A touchscreen sits in a pocket in the side of a factory vehicle. Its screws go in from behind, where nobody can reach once the pocket is in place, so it needs a carrier that is fitted from the front. All positions are from the common centre.

- Pocket: 201 × 123 mm inside. Its back has an opening of 164 × 88 mm and M4 threads at ±86.5 and ±48 mm.
- Screen: front frame 148 × 95 mm; body behind it 128 × 80 mm and 28 mm deep; M3 threads in the back of the frame at ±69.5 and ±30 mm, 4.5 mm deep.
- Load: a finger's push, and the screen's 0.3 kg.
- It is in view and should match painted sheet covers.
- 200 a year.

With the screen screwed to a loose plate on the bench, the pair goes into the pocket from the front and four M4 screws hold it.

A flat plate of 1.5 mm DC01, laser-cut and powder coated, is stiff enough for a finger and looks like the covers round it. It is 190 × 112 mm, which leaves 5.5 mm to the pocket at the sides and overlaps the opening all round.

The window for the screen's body is 129 × 81 mm, half a millimetre clear on each side, and the frame hides its edge. The 3.4 mm holes for the screen lie inside the pocket's opening, so their screw heads have room behind. The 4.5 mm holes lie outside the frame, where a driver reaches them. In this thickness an M3 × 5 screw enters the frame by 3.5 mm and doesn't bottom.

The model, in build123d:

```python
"""Screen panel."""

from build123d import *

LENGTH = 1000
SKIN = 1.5
PANEL = (190, 112)
PANEL_SCREWS = (86.5, 48)
SCREEN_BODY = (128, 80, 28)
SCREEN_SCREWS = (69.5, 30)
CLEAR = {3: 3.4, 4: 4.5, 5: 5.5, 6: 6.6, 8: 9, 12: 12.5}


def quad(x, y, dx=0, dy=0):
    return [(dx - x, dy - y), (dx - x, dy + y), (dx + x, dy + y), (dx + x, dy - y)]


def outline(points, plane=Plane.XY):
    """A sketch through corners; a third number is a corner's radius."""
    with BuildSketch(plane) as sketch:
        with BuildLine():
            Polyline(*[p[:2] for p in points], close=True)
        make_face()
        for x, y, radius in (p for p in points if len(p) > 2):
            fillet(sketch.vertices().sort_by_distance((x, y, 0))[0], radius)
    return sketch.sketch


def holes(diameter, places, depth=LENGTH):
    """Round holes along z, to depth on both sides of each place."""
    with Locations(*places):
        Cylinder(diameter / 2, 2 * depth, mode=Mode.SUBTRACT)


def block(x, y, z0, z1, centre=(0, 0), mode=Mode.ADD):
    with Locations((*centre, (z0 + z1) / 2)):
        Box(x, y, abs(z1 - z0), mode=mode)


def flat(size, thickness, radius):
    extrude(outline([(*p, radius) for p in quad(size[0] / 2, size[1] / 2)[::-1]]), thickness, dir=(0, 0, 1))


with BuildPart() as panel:
    flat(PANEL, SKIN, 3)
    block(SCREEN_BODY[0] + 1, SCREEN_BODY[1] + 1, 0, SKIN, mode=Mode.SUBTRACT)
    holes(CLEAR[4], quad(*PANEL_SCREWS))
    holes(CLEAR[3], quad(*SCREEN_SCREWS))

result = panel.part
```
